The part closes the rod end of a 12 mm air cylinder and carries the rod seal. There are two per unit, 2,000 a year.

Distances run inward from the retaining circlip's inner face:
- The bore is 13 mm H8 up to 5.6 mm, with a short 45° cone at its end, and 12.4 mm beyond.
- An air port, fed by a tube of 2.5 mm bore, enters from the side at 9.6 mm. Its air must also pass round to a 3.1 mm hole opposite, which feeds a second cylinder.
- The piston's bumper stops at 20.6 mm.

The rod is 5.95 mm in diameter. It is guided by a brass support with a 9.04 mm spigot 2 mm long and a 10.5 x 2.5 mm flange, which this part holds. The rod seal is 6 x 9 x 2.2 mm. A ball guide elsewhere carries the table that the rod drives. The rod's outer end is joined to that table with 0.2 mm of side play each way, and the piston holds its inner end in the bore, so the cover must not force the rod's line. Pressure reaches 0.7 MPa.

The piston holds the rod's inner end, so this cover has to follow the rod. I make the land 12.92 mm in a 13 mm seat and let it float on its O-ring, 0.04 mm each way; the play in the rod's joint takes up the larger errors between table and bore. The brass support does the guiding; the cover's own bore is 6.2 mm and stays off the rod.

It is turned from 6061-T6. The 6 mm land carries a 2 mm groove for a 10.5 x 1.5 O-ring, and its chamfered edge stops on the cone when the cover is pushed in. In use the air holds the cover against the circlip, about 0.1 mm clear of the cone, so it stays free to float.

The port lies beside the cover, so the rest is a nose of 11.2 mm. The gap around it is 0.6 mm wide and 11.5 mm long, so air passes round both sides through 2 x 0.6 x 11.5 = 14 mm², against 7.5 mm² for the hole it feeds. The tightest place is the rim of that hole, where the air leaves the gap through π x 3.1 x 0.6 = 5.8 mm². That is less than the hole itself, but more than the 4.9 mm² of the tube that supplies both cylinders, so the gap is wide enough.

At the inner end a 9 mm H7 pocket, 4.5 mm deep, takes the seal in 2.5 mm and the support's pressed spigot in 2 mm. The cover is 17.5 mm long; with the flange it ends at 20.0 mm, short of the bumper.

The part in CadQuery (millimetres):

```python
"""Rod cover."""

import cadquery as cq

LEAD_IN = 0.3
GLAND_W = 2.0
GLAND_H = 1.25
GLAND_D = 9
GLAND_L = 2.5
MOUTH, SHOULDER = 13, 0.5  # the covers' seats, which end in a cone
ROD_CLEAR = 6.2
COVER_PLAY = 0.08  # a rod cover floats on its O-ring, and the rod centres it
COVER_D = MOUTH - COVER_PLAY
COVER_L, COVER_LAND, COVER_NOSE_D = 17.5, 6, 11.2
SUPPORT_FIT_L = 2

neck = (
    cq.Workplane("XY", origin=(0, 0, (COVER_LAND - GLAND_W) / 2))
    .circle(MOUTH)
    .circle(MOUTH / 2 - GLAND_H)
    .extrude(GLAND_W)
)

cover = (
    cq.Workplane("XY")
    .circle(COVER_D / 2)
    .extrude(COVER_LAND)
    .faces(">Z")
    .edges()
    .chamfer(SHOULDER)
    .faces(">Z")
    .workplane()
    .circle(COVER_NOSE_D / 2)
    .extrude(COVER_L - COVER_LAND)
    .cut(neck)
    .faces(">Z")
    .workplane()
    .cboreHole(ROD_CLEAR, GLAND_D, SUPPORT_FIT_L + GLAND_L)
    .faces(">Z")
    .edges(cq.selectors.RadiusNthSelector(0))
    .chamfer(LEAD_IN)
)

result = cover
```
